Each small joint of a robot arm has a groove round it, where the heads of the joint's screws lie just below the surface and dust can reach the gap between the two limbs. From the joint's plane the groove runs 14 mm each way, 73.4 mm across at its floor, between shoulders 76 mm across; one half turns against the other by up to 170° each way at 60°/s. Cover it with something that may stand no more than 0.5 mm above the shoulders, doesn't brake the joint, and comes off sideways by hand without dismantling the arm; six are needed a year.

A closed ring could only be fitted with the arm apart, so this one is slit and sprung open. The slit is 0.8 mm wide when the band is closed.

PA12 is tough enough for that, and powder printing gives the thin ring without tools. At 1.1 mm thick, even pulling the band quite straight would stretch its skin by only 1.1/74.9 = 1.5 %, so opening it over the groove does no harm.

The outside is 76 mm, flush with the shoulders. The bore is 73.8 mm, which leaves 0.2 mm all round, and the length is 27.2 mm in a 28 mm groove. The band thus floats: either limb can turn under it, and the shoulders keep it in place. It keeps out coarse grit but is no seal: sand grains of up to 0.8 mm can fall through the slit, and the gaps at the ends stay open to fine dust.

The part in build123d (millimetres):

```python
"""Small joint band."""

from dataclasses import dataclass
from build123d import *

CUT = Mode.SUBTRACT
PRINT_FIT = 0.4
SHELL_T, SEAM, BAND_T, NECK_L = 4, 0.4, 1.1, 14


@dataclass(frozen=True)
class Actuator:
    """Sizes of a bought arm actuator: its case lies below z = 0, its output above."""

    name: str
    d: float
    case_l: float
    out_l: float
    cuff_d = property(lambda self: self.d + 2 * SHELL_T + 2)
    neck_d = property(lambda self: self.cuff_d - 2 * BAND_T - PRINT_FIT)
    bond_d = property(lambda self: self.d + 3)


SMALL = Actuator("Small", 66, 28, 18)


def pm(half, middle=0):
    return (middle - half, middle + half)


def block(x, y, z, r=0, mode=Mode.ADD, on=Plane.XY):
    """A box between the spans x, y and z, its upright edges rounded by r."""
    with BuildSketch(on.offset(z[0])) as sketch:
        with Locations((sum(x) / 2, sum(y) / 2)):
            RectangleRounded(x[1] - x[0], y[1] - y[0], r) if r else Rectangle(x[1] - x[0], y[1] - y[0])
    extrude(sketch.sketch, z[1] - z[0], dir=on.z_dir, mode=mode)


def turned(*profile, edge=0.5, sharp=()):
    """Revolves (diameter, z) corners about z. Outside corners get a lead-in chamfer, but for those at the heights in sharp."""
    points = [Vector(d / 2, z) for d, z in profile]
    turns = [(b - a).cross(c - b).Z for a, b, c in zip(points[-1:] + points, points, points[1:] + points[:1])]
    sense = sum(a.cross(b).Z for a, b in zip(points, points[1:] + points[:1]))
    outside = [p for p, turn in zip(points, turns) if turn * sense > 0 and p.X > 0 and p.Y not in sharp]
    with BuildSketch(Plane.XZ) as sketch:
        Polygon(*points, align=None)
        if edge:
            chamfer([v for v in sketch.vertices() if any((Vector(v) - p).length < 1e-6 for p in outside)], edge)
    revolve(sketch.sketch, Axis.Z)


def ring(bore, d, z, edge=0):
    turned((bore, z[0]), (d, z[0]), (d, z[1]), (bore, z[1]), edge=edge)


size = SMALL

with BuildPart() as part:
    ring(size.cuff_d - 2 * BAND_T, size.cuff_d, pm(NECK_L - SEAM))
    block((0, size.cuff_d), pm(0.4), pm(NECK_L), mode=CUT)

result = part.part
```
